This cover closes the top of a furnace cabinet, flush with a frame whose opening is 790 wide and 680 deep. Four M5 threaded supports stand 17 in from the opening's edges at its corners; welding leaves them up to 1.5 out of place. An exhaust pipe rises through the middle of the opening and carries a gate valve that stays on when the cover is lifted off. Seen from above, the valve reaches 87 to the left of the pipe's axis, 21 to the right and 29 to front and rear. Two loose plates will close whatever opening is left round the pipe, and need threads to hold them. A heat shield of 3 kg hangs underneath, from four threaded bushes; they are separate pieces, welded to the cover's underside at 500 x 390 about its middle, and need no holes in it. The vessel below warms the cover in service. Sixty a year.

At 60 a year a laser-cut and folded tray needs no tooling. I use 1.52 mm DC01, powder coated, 786 x 676, which leaves a gap of 2 all round. Folds of 14 on all four sides stiffen the flat sheet and hide its edges.

The corner holes lie at 756 x 646, over the supports. They are 8.5 for M5, so each screw can shift by 1.75 and a displaced support still finds its hole. Wide washers cover them.

The valve is lopsided, so its opening is too: 130 x 72, with its middle 35 to the left of the pipe. That leaves at least 9 at the ends and 7 at front and rear as the roof is lifted. Four 5.4 holes beside the opening take pressed-in M4 nuts for the loose plates, as the sheet is too thin for a good thread.

The model, in FreeCAD:

```python
"""Roof."""

import math

import FreeCAD as App
import Part
from FreeCAD import Vector

SHEET = 1.52
CLINCH_HOLE = {3: 4.2, 4: 5.4, 5: 6.4}
WIDTH, DEPTH = 860, 750
TUBE = 35
BAY_W, BAY_D = WIDTH - 2 * TUBE, DEPTH - 2 * TUBE
PANEL_GAP, PANEL_SCREW = 2, 17
FLOAT_HOLE = 8.5
PANEL_FOLD = 14
ROOF_OPENING, ROOF_OPENING_X, PIPE_COVER_LAP = (130, 72), -35, 16  # the roof lifts over the gate valve once two half covers are off
PIPE_COVER_SCREWS = [(ROOF_OPENING_X + side * ROOF_OPENING[0] / 2, (ROOF_OPENING[1] + PIPE_COVER_LAP) / 2) for side in (-1, 1)]
FLUE_Y = DEPTH / 2
OPENING_R = 5
RIGHT = Vector(1, 0, 0)
LEFT = Vector(-1, 0, 0)
REAR = Vector(0, 1, 0)
FRONT = Vector(0, -1, 0)
SIDES = (-1, 1)


def tray(w, h, folds, t=SHEET):
    """Folded sheet with its face on z = 0 and folds (lower, right, upper, left) toward -z; inside radius t."""
    r = 2 * t
    low, right, high, left = (r if fold else 0 for fold in folds)
    flat_w, flat_h, x, y = w - left - right, h - low - high, (left - right) / 2, (low - high) / 2
    edges = (
        (Vector(x, -h / 2, 0), FRONT, flat_w),
        (Vector(w / 2, y, 0), RIGHT, flat_h),
        (Vector(x, h / 2, 0), REAR, flat_w),
        (Vector(-w / 2, y, 0), LEFT, flat_h),
    )
    flat = Part.makeBox(flat_w, flat_h, t, Vector(x - flat_w / 2, y - flat_h / 2, -t))
    outer_mid = -r + r * math.sqrt(0.5)
    inner_mid = -r + t * math.sqrt(0.5)
    flanges = []
    for fold, (at, out, long) in zip(folds, edges):
        if fold:
            along = Vector(out.y, -out.x, 0)
            start = at - along * (long / 2)

            def point(u, z):
                return start + out * u + Vector(0, 0, z)

            profile = Part.Wire([
                Part.Arc(point(-r, 0), point(outer_mid, outer_mid), point(0, -r)).toShape(),
                Part.LineSegment(point(0, -r), point(0, -fold)).toShape(),
                Part.LineSegment(point(0, -fold), point(-t, -fold)).toShape(),
                Part.LineSegment(point(-t, -fold), point(-t, -r)).toShape(),
                Part.Arc(point(-t, -r), point(inner_mid, inner_mid), point(-r, -t)).toShape(),
                Part.LineSegment(point(-r, -t), point(-r, 0)).toShape(),
            ])
            flanges.append(Part.Face(profile).extrude(along * long))
    return flat.multiFuse(flanges).removeSplitter()


def cover_panel(w, h):
    """A shallow tray that fills a bay w x h, with a screw at each corner."""
    panel = tray(w - 2 * PANEL_GAP, h - 2 * PANEL_GAP, [PANEL_FOLD] * 4)
    holes = [
        Part.makeCylinder(FLOAT_HOLE / 2, SHEET, Vector(i * (w / 2 - PANEL_SCREW), j * (h / 2 - PANEL_SCREW), -SHEET))
        for i in SIDES
        for j in SIDES
    ]
    return panel.cut(holes)


roof_y = FLUE_Y - DEPTH / 2
opening = Part.makeBox(
    *ROOF_OPENING, SHEET,
    Vector(ROOF_OPENING_X - ROOF_OPENING[0] / 2, roof_y - ROOF_OPENING[1] / 2, -SHEET),
)
upright = [e for e in opening.Edges if abs(e.Vertexes[0].Z - e.Vertexes[-1].Z) > SHEET / 2]
opening = opening.makeFillet(OPENING_R, upright)
screw_holes = [
    Part.makeCylinder(CLINCH_HOLE[4] / 2, SHEET, Vector(x, roof_y + side * y, -SHEET))
    for x, y in PIPE_COVER_SCREWS
    for side in SIDES
]
roof = cover_panel(BAY_W, BAY_D).cut([opening] + screw_holes)

result = roof
Part.show(result)
```
